Please close off the top of a sheet-steel upright beside a games table, so that nobody touches the cut edge.

The upright is a channel, 210 mm wide and 20 mm deep over its flanges, in 2.5 mm sheet, open on the side away from the table. Heights count from its top edge, depths from the web's face on the table side. A net post, 16 mm wide and 13.5 mm deep, stands in the middle of the width, from 2.5 to 16 mm deep, and must pass through. It has a shoulder all round that can come down on your part at whatever height you need.

On the table side a sliding block comes up to 7 mm below the top edge, and the table's edge passes 9 mm from the web. No load but hands. Dry rooms. 40,000 a year, two to a table.

This is a shallow PP lid with 2.5 mm walls, moulded black. Inside it is 210.6 x 20.6 mm at the mouth, 0.3 mm clear a side, so it drops over coated steel without force.

The skirt reaches 6 mm down. That covers the cut edge and still leaves 1 mm above the sliding block at its highest. On the table side the lid stands 2.8 mm off the web, well short of the table's edge.

The window is 13.7 x 16.2 mm, 0.1 mm larger than the post on each side, and sits 0.75 mm off the middle of the depth because the post stands against the web. The post's shoulder presses on the rim of the window, so the lid needs no clips or screws of its own. The top edges are rounded by 1.5 mm for hands, and the skirt has 1° of draft.

The model, in OpenSCAD:

```openscad
/* Cap. Covers the upright's top; origin in the middle of its rim. The net post passes through it. */

$fn = 96;

// clearance, both sides together: 3 x PLAY on the upright, 1 x on the post; draft in degrees; wall
PLAY = 0.2;
DRAFT = 1;
WALL = 2.5;
UPRIGHT_W = 210;
UPRIGHT_DEEP = 20;
UPRIGHT_T = 2.5;
CAP_SKIRT = 6;
POST_W = 16;
POST_DEEP = 13.5;
POST_WINDOW_X = UPRIGHT_T + (POST_DEEP - UPRIGHT_DEEP) / 2;

CORNER_R = 3;  // upright corners, at the rim
TOP_R = 1.5;   // rounding of the top edge
eps = 0.01;

length = UPRIGHT_W + 3 * PLAY;
width = UPRIGHT_DEEP + 3 * PLAY;

// One corner of the cap: a drafted post with a rounded top edge
module corner() {
    height = CAP_SKIRT + WALL;
    arc_z = height - TOP_R;
    arc_x = CORNER_R - arc_z * tan(DRAFT) - TOP_R / cos(DRAFT);
    steps = 24;

    rotate_extrude()
        polygon(concat(
            [[0, 0], [CORNER_R, 0]],
            [for (i = [0:steps])
                let (a = DRAFT + (90 - DRAFT) * i / steps)
                [arc_x + TOP_R * cos(a), arc_z + TOP_R * sin(a)]],
            [[0, height]]
        ));
}

module outline() {
    hull()
        for (x = [-1, 1], y = [-1, 1])
            translate([x * (width / 2 + WALL - CORNER_R), y * (length / 2 + WALL - CORNER_R), 0])
                corner();
}

module pocket() {
    grow = 2 * eps * tan(DRAFT);
    shrink = 2 * CAP_SKIRT * tan(DRAFT);

    translate([0, 0, -eps])
        linear_extrude(
            height = CAP_SKIRT + eps,
            scale = [(width - shrink) / (width + grow), (length - shrink) / (length + grow)]
        )
            square([width + grow, length + grow], center = true);
}

module window() {
    translate([POST_WINDOW_X, 0, 0])
        cube([POST_DEEP + PLAY, POST_W + PLAY, 4 * CAP_SKIRT], center = true);
}

module cap() {
    difference() {
        outline();
        pocket();
        window();
    }
}

cap();
```
